On top of each upper rotor of a drone, a piece has to clamp the propeller to its seat and close the hub smoothly to the air. The propeller's hub is a flat carbon boss, 36 mm across and 11 mm thick, with two 3.2 mm holes 12 mm apart; M3 threads lie in line in the seat beneath. It turns at 8,000 rpm, passes up to 0.6 N m, and pulls upward with no more than 52 N. The motor's shaft ends inside the boss. Propellers are changed in the field, in rain or dust. We need 80 a year.

The propeller pulls away from its seat, so this piece carries the lift into two screws, at most 26 N each. A plastic one would creep under the screw heads and lose the clamping force. I turn it from 6061 and anodise it.

It matches the boss at 36 mm and rises as a dome of 30 mm radius from a 1.5 mm edge to 7.5 mm. The two M3 heads sink into 6 mm counterbores and bear on 2.5 mm of metal, below the dome's surface.

A ring-shaped recess underneath, 2.2 mm deep between 19 and 31 mm diameter, takes out nearly 3 g. It leaves a centre land round the screws and a land at the rim, together about 530 mm², to press on the carbon.

The model, in OpenSCAD:

```openscad
// Propeller cap.

$fn = 96;

PROP_PCD = 12;
HUB_D = 36;
CAP_H = 7.5;
CAP_ARC = 30;
CAP_SEAT = 2.5;
CAP_RECESS = [31, 19, 2.2];
M3_CLEAR = 3.4;
CBORE_D = 6;

eps = 0.01;

module ring(outside, bore, height) {
    linear_extrude(height)
        difference() {
            circle(d = outside);
            circle(d = bore);
        }
}

module cap_blank() {
    rim_angle = asin(HUB_D / 2 / CAP_ARC);
    steps = 32;
    rotate_extrude()
        polygon(concat(
            [[0, 0], [HUB_D / 2, 0]],
            [for (i = [steps : -1 : 0])
                let (a = rim_angle * i / steps)
                [CAP_ARC * sin(a), CAP_H - CAP_ARC + CAP_ARC * cos(a)]]
        ));
}

module propeller_cap() {
    difference() {
        cap_blank();

        for (x = [-PROP_PCD / 2, PROP_PCD / 2])
            translate([x, 0, 0]) {
                translate([0, 0, -eps])
                    cylinder(d = M3_CLEAR, h = CAP_H + 2 * eps);
                translate([0, 0, CAP_SEAT])
                    cylinder(d = CBORE_D, h = CAP_H - CAP_SEAT + eps);
            }

        translate([0, 0, -eps])
            ring(CAP_RECESS[0], CAP_RECESS[1], CAP_RECESS[2] + eps);
    }
}

propeller_cap();
```
